Two lenses and a spacer are stacked in a binocular eyepiece tube, and something has to hold them down from the eye end. Measure from the rear rim of the last lens, in mm.

- Tube: plastic, tapped M26 x 0.75, with its end face at 5.0. Nothing may stand beyond that face, because an eyecup surrounds it.
- The lens is 24 in diameter with a flat rim outside 22. Inside 22 it bulges 2.3 toward the eye, and that whole area must stay clear.
- Tightened by a flat two-pronged key from the eye end, and loosened again if dust is found before epoxy locks the thread.
- It sits in front of the user's eye, so it must not glint.
- Quantity: 200,000 a year.

Only 2 mm of radius lies between the 22 mm light opening and the 26 mm thread, and a key has to bear on it more than once. I turn the ring from aluminium 6061, whose notches will not chew up as plastic ones could, and anodise it black against glints.

It is 4.7 mm long, which leaves it 0.3 mm below the tube's end and gives more than five turns of thread in the soft plastic. The bore is a plain 22 mm, so the ring presses on the lens's flat rim and clears its bulge.

The leading end tapers from 25 to 26 mm over the first 0.5 mm, to start the fine thread without crossing it. Across the outer face one cut, 1.5 mm wide and 1 mm deep, makes both key notches in a single pass.

The part in FreeCAD (millimetres):

```python
"""Lock ring. Threaded, with two notches for the key.

Z points toward the eye; the last lens's rear rim, the brief's zero, is at Z = 63.5.
"""

import FreeCAD as App
import Part
from FreeCAD import Vector

CELL_END = 68.5
LENS_CLEAR = 22
EYE_LENS = 60
EYE_EDGE = 3.5
LOCK_THREAD = 26
LOCK_SEAT = EYE_LENS + EYE_EDGE
LOCK_FACE = CELL_END - 0.3
NOTCH_W = 1.5
NOTCH_DEPTH = 1

lead_in = Part.makeCone(
    (LOCK_THREAD - 1) / 2, LOCK_THREAD / 2, 0.5, Vector(0, 0, LOCK_SEAT)
)
body = Part.makeCylinder(
    LOCK_THREAD / 2, LOCK_FACE - LOCK_SEAT - 0.5, Vector(0, 0, LOCK_SEAT + 0.5)
)
bore = Part.makeCylinder(
    LENS_CLEAR / 2, LOCK_FACE - LOCK_SEAT + 2, Vector(0, 0, LOCK_SEAT - 1)
)
ring = body.fuse(lead_in).cut(bore)

notches = Part.makeBox(
    LOCK_THREAD + 1, NOTCH_W, 2 * NOTCH_DEPTH,
    Vector(-(LOCK_THREAD + 1) / 2, -NOTCH_W / 2, LOCK_FACE - NOTCH_DEPTH),
)

result = ring.cut(notches)
Part.show(result)
```
